Last piece of a robot arm: it turns with the final reducer and offers the standard face that grippers bolt to.

Reducer side, measured from its output face:
- output 62 mm in diameter, eight M4 threads on a 38 mm circle, 8 mm deep;
- the reducer's housing and the hand around it, which don't turn with the output, end 3 mm behind its face;
- a 6 mm sensing rod, which must be bonded to this piece on the axis and square to it, and runs back through the reducer.

Gripper side:
- ISO 9409-1-80-6-M8: six M8 on an 80 mm circle, 50 mm pilot bore, 8 mm dowel on the same circle. The gripper's pilot is 5 mm long.

Loads and limits:
- 170 N m of tilt with a heavy case held by its side, and 82 N m of torque at peak.
- Every millimetre of length adds to the wrist's load; stay under 25 mm.

We need 12 a year.

Two bolt circles have to meet in a short length. The small one lies inside the gripper's pilot bore, so the reducer's screws go in from the front and the gripper then covers them.

The disc is 100 mm across and 18 mm thick, turned from 6061-T6 so that both centring bores share one axis. On the reducer side a 2 mm recess locates on the 62 mm output, which leaves 1 mm between the disc and the hand. On the front the pilot bore is 6 mm deep, 1 mm more than the gripper's pilot. Between them stands a 10 mm web.

Tilt pulls on the M4 screws with 4 × 170/(8 × 0.038) = 2.2 kN on the worst one, about 250 MPa. The torque asks more of them, as friction alone holds it: at a coefficient of 0.15 each must clamp with 82/(8 × 0.019 × 0.15) = 3.6 kN. Class 8.8 gives about 4 kN, which leaves too little in hand, so they must be of class 12.9, which gives over 6 kN. Their heads sink 4.5 mm into the web, which leaves 5.5 mm under each head.

The rod's seat is 8 mm deep, with a 3.4 mm vent so that trapped air and adhesive can escape. The M8 threads use the full 18 mm. They are open at the back, so the gripper's screws may reach no more than 18 mm into the disc, or they jam against the hand.

The model, in build123d:

```python
"""Tool flange."""

import math
from functools import cache
from types import SimpleNamespace as Sizes
from build123d import *

def polar(radius, angle):
    return radius * math.cos(math.radians(angle)), radius * math.sin(math.radians(angle))


def ring(diameter, count, start=0):
    return [polar(diameter / 2, start + k * 360 / count) for k in range(count)]


CLEAR = {3: 3.4, 4: 4.5, 5: 5.5, 6: 6.6, 8: 9, 10: 11, 12: 13.5}
CAP_HEAD = {3: 5.5, 4: 7, 5: 8.5, 6: 10, 8: 13, 10: 16, 12: 18}
LEAD_IN = 0.5


def drive(**sizes):
    """One size of joint drive. Its axis is z, the reducer's flange sits on z = 0 and the output faces +z; the levels named here lie that far behind the flange."""
    d = Sizes(**sizes)
    d.hub_end = d.depth + 7
    d.stack_at = d.hub_end + 3
    d.drum_end = d.stack_at + d.stack + 2
    d.shield_at = d.drum_end + d.clearance
    d.housing_end = d.shield_at + 3
    d.brake_at = d.shield_at + d.shield_t
    d.bearing_end = d.brake_at - BEARING_FLOAT
    d.board_at = d.brake_at + d.lower_posts
    d.shaft_end = d.board_at - 2.5
    d.lid_at = d.board_at + PCB_T + d.upper_posts
    d.rim_at = d.brake_at - SPIGOT_L
    d.flange_holes, d.output_holes, d.input_holes = ring(d.pcd, d.count, 180 / d.count), ring(d.out_pcd, d.out_count, 180 / d.out_count), ring(d.in_pcd, 6)
    d.shield_holes, d.brake_holes, d.post_holes = ring(d.shield_pcd, 6), ring(d.brake_pcd, 3, 90), ring(d.board.pcd, 3, 90)
    d.lid_end = d.lid_at + d.lid_t
    d.lead_holes = [polar(d.lead_r, 270 + k * LEAD_SPREAD) for k in (-1, 0, 1)]
    return d


PCB_T = 1.6
SPIGOT_L = 7
LEAD_SPREAD = 18
RECESS = 2
ROD_D = 6
ROD_SEAT = 8
ROD_VENT = 3.4
SMALL_BOARD = Sizes(d=96, pcd=86, screw=3, flat=44, column=17, phase_y=33.5, lug=10, well=3.2, power=(24, -20), brake=(-34, -24), bus=(0, -33.5))
BEARING_6903 = (17, 30, 7, 21.2)
BEARING_FLOAT = 0.5
TOOL = drive(flange=95, flange_t=8, pcd=84, count=12, screw=3, body=74, depth=25.5, out_z=19, out_d=62, out_pcd=38, out_count=8, out_screw=4,
             hub=34, in_pcd=26, in_screw=3, in_grip=5, stator=70, stack=10, coil=5, rim=2, gap_d=51, rotor_bore=40, slots=18,
             can=95, foot_t=0, clearance=6, shield_d=104, shield_t=14, shield_pcd=82, shield_screw=3, bearing=BEARING_6903, lead_r=32.5, lead_hole=3.4, wire=2,
             brake_d=56, brake_l=16, brake_pcd=49, brake_screw=3, brake_bore=15, key=(4, 10, 2.5),
             board=SMALL_BOARD, lower_posts=25, upper_posts=50, cover_wall=2, lid_t=0, plug=None, socket_y=None)
FLANGE_D, FLANGE_T, FLANGE_PILOT, FLANGE_HOLES, FLANGE_DOWEL = 100, 18, 50, ring(80, 6, 30), (40, 0)  # ISO 9409-1-80-6-M8
DOWN = (Align.CENTER, Align.CENTER, Align.MAX)
CENTRE = [(0, 0)]
FLIP = Rot(180, 0, 0)


def on(points, z):
    """Places on a face that looks up."""
    return [Pos(x, y, z) for x, y in points]


def under(points, z):
    """Places on a face that looks down."""
    return [Pos(x, y, z) * FLIP for x, y in points]


def drill(places, d, depth):
    with Locations(*places):
        Cylinder(d / 2, depth, align=DOWN, mode=Mode.SUBTRACT)


def counterbore(places, d, depth, head_depth):
    drill(places, CLEAR[d], depth)
    drill(places, CAP_HEAD[d] + 1, head_depth)


def turn(*outline, mode=Mode.ADD):
    """Revolves an outline of (diameter, z) about z. A third figure chamfers that corner."""
    corners, points = [Vector(d / 2, z) for d, z, *_ in outline], []
    for k, (corner, given) in enumerate(zip(corners, outline)):
        ways = [(corners[(k + step) % len(corners)] - corner).normalized() for step in (-1, 1)]
        points += [corner + way * given[2] for way in ways] if len(given) > 2 else [corner]
    with BuildSketch(Plane.XZ) as section:
        Polygon(*[(p.X, p.Y) for p in points], align=None)
    revolve(section.sketch.moved(Location()), axis=Axis.Z, mode=mode)


@cache
def make_tool_flange():
    """ISO 9409-1-80-6-M8; the gripper's face lies on z = 0, and the reducer's output face meets the piece at z = 16."""
    with BuildPart() as flange:
        turn((0, 6), (FLANGE_PILOT, 6), (FLANGE_PILOT, 0, LEAD_IN), (FLANGE_D, 0, 1), (FLANGE_D, FLANGE_T, 1), (TOOL.out_d, FLANGE_T, LEAD_IN), (TOOL.out_d, FLANGE_T - RECESS), (0, FLANGE_T - RECESS))
        counterbore(under(TOOL.output_holes, 6), TOOL.out_screw, FLANGE_T, 4.5)
        drill(on(CENTRE, FLANGE_T - RECESS), ROD_D + 0.1, ROD_SEAT)
        drill(on(CENTRE, FLANGE_T), ROD_VENT, FLANGE_T)
        drill(under(FLANGE_HOLES, 0), 8, FLANGE_T)
        drill(under([FLANGE_DOWEL], 0), 8, 10)
    return flange.part


result = make_tool_flange()
```
